A thermal imager looks out of a sealed pod through this front plate, outdoors, on 100 robots a year. From the centre of the pod's end, which is 92 × 96 mm with 4 mm corners, M3 threads lie at (±40.5, ±42.5); a sponge gasket between, which a steel spacer round each screw keeps at 1 mm, takes about 60 N a screw. The imager's lens is 42 mm across, centred 7 mm below the middle, and ends 2 mm behind the plate. In front of it goes a germanium window of 52 × 3 mm, which must not be pushed out by pressure from inside. A sealed lamp, 12.9 mm across, sits on the centre line, 33 mm above the middle.

The window goes in from behind, so that pressure inside the pod pushes it onto its seat. The seat is 52.3 mm across and 3 mm deep, with the window's back flush. In a 5 mm plate this leaves a lip 2 mm thick in front, and a ring 3 mm wide to bond and seal the germanium.

The opening in the lip is 46 mm, wider than the 42 mm lens. Its outer edge is bevelled by 1.5 mm. Rays from the lens's rim pass freely up to 20° off the axis.

I mill the plate from 6061-T6 and powder coat it, with the window's seat and the lamp hole masked. A coat of 0.06 to 0.1 mm would narrow the lamp hole to 12.88 mm or less, too tight for the lamp, and the window's bond would hold no better than the paint under it. Seat, opening and lamp hole need close sizes from both sides, which takes two set-ups and no tooling.

The lamp's 13 mm hole keeps 7 mm of metal to the window's seat. Four countersunk M3 screws hold the plate flat on its gasket, and a 1.5 mm chamfer runs round the outer edge.

The model, in build123d:

```python
"""Thermal face."""

import math
from build123d import *

def corners_of(dx, dy, x=0, y=0):
    return [(x + i * dx / 2, y + j * dy / 2) for j in (-1, 1) for i in (-1, 1)]


CLEAR = {3: 3.4, 4: 4.5, 5: 5.5, 6: 6.6, 8: 9.0}
SINK = {3: 6.72, 4: 8.96, 5: 11.2}  # ISO 10642 heads
COVER_T = 5
POD = (92, 96)
POD_R = 4
POD_SCREWS = corners_of(81, 85)
WINDOW_D, WINDOW_T, WINDOW_Z, APERTURE, APERTURE_BEVEL = 52, 3, -7, 46, 1.5
LAMP_D = 13
THERMAL_LAMPS = [(0, 33)]


def outline(points, r=0):
    """A face through (x, y) or (x, y, corner radius)."""
    face = Face(Wire.make_polygon([p[:2] for p in points]))
    face = face if face.normal_at().Z > 0 else -face
    for p in points:
        if radius := p[2] if len(p) > 2 else r:
            face = face.fillet_2d(radius, [min(face.vertices(), key=lambda v: math.dist((v.X, v.Y), p[:2]))])
    return face


def oblong(length, width, r=0, x=0, y=0):
    a, b, c, d = corners_of(length, width, x, y)
    return outline([a, b, d, c], r)


def boss(d, z0, z1, points=((0, 0),), on=Plane.XY, mode=Mode.ADD):
    with Locations(*[on * Pos(x, y, z0) for x, y in points]):
        Cylinder(d / 2, z1 - z0, align=(Align.CENTER, Align.CENTER, Align.MIN), mode=mode)


def holes(on, points, d, depth):
    """Holes from the plane `on` into the piece."""
    boss(d, -depth, 0, points, on, Mode.SUBTRACT)


def countersunk(on, points, size, depth):
    with Locations(*[on * Pos(x, y) for x, y in points]):
        CounterSinkHole(CLEAR[size] / 2, SINK[size] / 2, depth, 90)


def up(z):
    return Plane.XY.offset(z)


def down(z):
    """Looks down at height z; its y is the piece's -y."""
    return Plane((0, 0, z), x_dir=(1, 0, 0), z_dir=(0, 0, -1))


def flipped(points):
    return [(x, -y) for x, y in points]


POD_EDGE = 1.5


def pod_plate():
    with BuildPart() as p:
        extrude(oblong(*POD, POD_R), COVER_T)
        chamfer(p.edges().group_by(Axis.Z)[-1], POD_EDGE)
        countersunk(up(COVER_T), POD_SCREWS, 3, COVER_T)
    return p.part


lamps = THERMAL_LAMPS

with BuildPart() as p:
    add(pod_plate())
    holes(down(0), flipped([(0, WINDOW_Z)]), WINDOW_D + 0.3, WINDOW_T)
    with Locations((0, WINDOW_Z, COVER_T)):
        CounterSinkHole(APERTURE / 2, APERTURE / 2 + APERTURE_BEVEL, COVER_T, 90)
    holes(up(COVER_T), lamps, LAMP_D, COVER_T)

result = p.part
```
